- Carries motor current from a plug pin to a throttle motor, inside a moulded plastic cover.
- Datum: the tip of the plug pin, with the pin pointing down.
- Plug end: mates with a female contact for 1.5 x 0.6 mm blades.
- Motor end: a sprung socket 36 mm to the side, also entered downward, for a 0.6 mm blade up to 3 mm wide. The tip belongs 0.2 mm above the datum. The broad faces of both ends look along the line between them.
- Between the ends the conductor must lie inside the cover's roof, 14.5 to 17 mm above the datum, with plastic on both sides.
- 6 A at motor stall on 12 V; supply 6 to 16 V; -40 to 120 °C; vibration.
- Two per throttle: 200,000 a year.

Both ends point the same way and need the same blade thickness, so one strip bent to a U does the whole job without a joint. It is brass C260, 0.61 mm thick and 1.5 mm wide throughout, stamped and bent in a progressive die and plated for the contacts.

At stall on 16 V the motor draws 6 x 16 / 12 = 8 A, and the section carries 8 / (1.5 x 0.61) = 8.7 A/mm². Over some 66 mm that loses about 0.3 W, so a wider strip isn't needed.

The cross run lies 15.4 to 16.0 mm above the datum, which leaves about 0.9 mm of roof below it and 1 mm above. The bends have a 0.8 mm inside radius, more than the strip's thickness, so the brass doesn't crack.

Each tip narrows to 0.7 mm over its last 1 mm to find its contact.

CAD program (CadQuery, mm):

```python
"""Motor terminal. The datum, the plug pin's tip, is at x = 91, y = 47, z = 0. Up is +y, and the motor end lies toward -x."""

import cadquery as cq

FAST = (0.7, 12, 58)
SLOW = (1, 12, 49)
IDLER_X = SLOW[0] * (SLOW[1] + SLOW[2]) / 2
MOTOR_X = IDLER_X + FAST[0] * (FAST[1] + FAST[2]) / 2
SOCKET_X = 91
BLADE_W = 1.5
BLADE_T = 0.61
BLADE_Y = 47
LEAD_Y = 62.4
LEAD_R = 0.8
POINT = (1, 0.4)
TAB_Y = 47.2


def lead(x, tip):
    """A strip bent to a U: from its blade in the socket along the cover's roof to x, and down to tip."""
    t, (long, narrow) = BLADE_T / 2, POINT
    outer_r = LEAD_R + BLADE_T
    top = LEAD_Y + BLADE_T
    bend_y = LEAD_Y - LEAD_R
    strip = (
        cq.Workplane("XY", origin=(0, 0, -BLADE_W / 2))
        .moveTo(SOCKET_X + t, BLADE_Y)
        .lineTo(SOCKET_X + t, bend_y)
        .tangentArcPoint((SOCKET_X + t - outer_r, top), relative=False)
        .lineTo(x - t + outer_r, top)
        .tangentArcPoint((x - t, bend_y), relative=False)
        .lineTo(x - t, tip)
        .lineTo(x + t, tip)
        .lineTo(x + t, bend_y)
        .tangentArcPoint((x + t + LEAD_R, LEAD_Y), relative=False)
        .lineTo(SOCKET_X - t - LEAD_R, LEAD_Y)
        .tangentArcPoint((SOCKET_X - t, bend_y), relative=False)
        .lineTo(SOCKET_X - t, BLADE_Y)
        .close()
        .extrude(BLADE_W)
    )
    for u, y in ((SOCKET_X, BLADE_Y), (x, tip)):
        for side in (1, -1):
            corner = (
                cq.Workplane("YZ", origin=(u - 1, 0, 0))
                .moveTo(y, side * (BLADE_W / 2 - narrow))
                .lineTo(y + long, side * BLADE_W / 2)
                .lineTo(y, side * BLADE_W / 2)
                .close()
                .extrude(2)
            )
            strip = strip.cut(corner)
    return strip


def make_motor_terminal():
    return lead(MOTOR_X, TAB_Y)


result = make_motor_terminal()
```
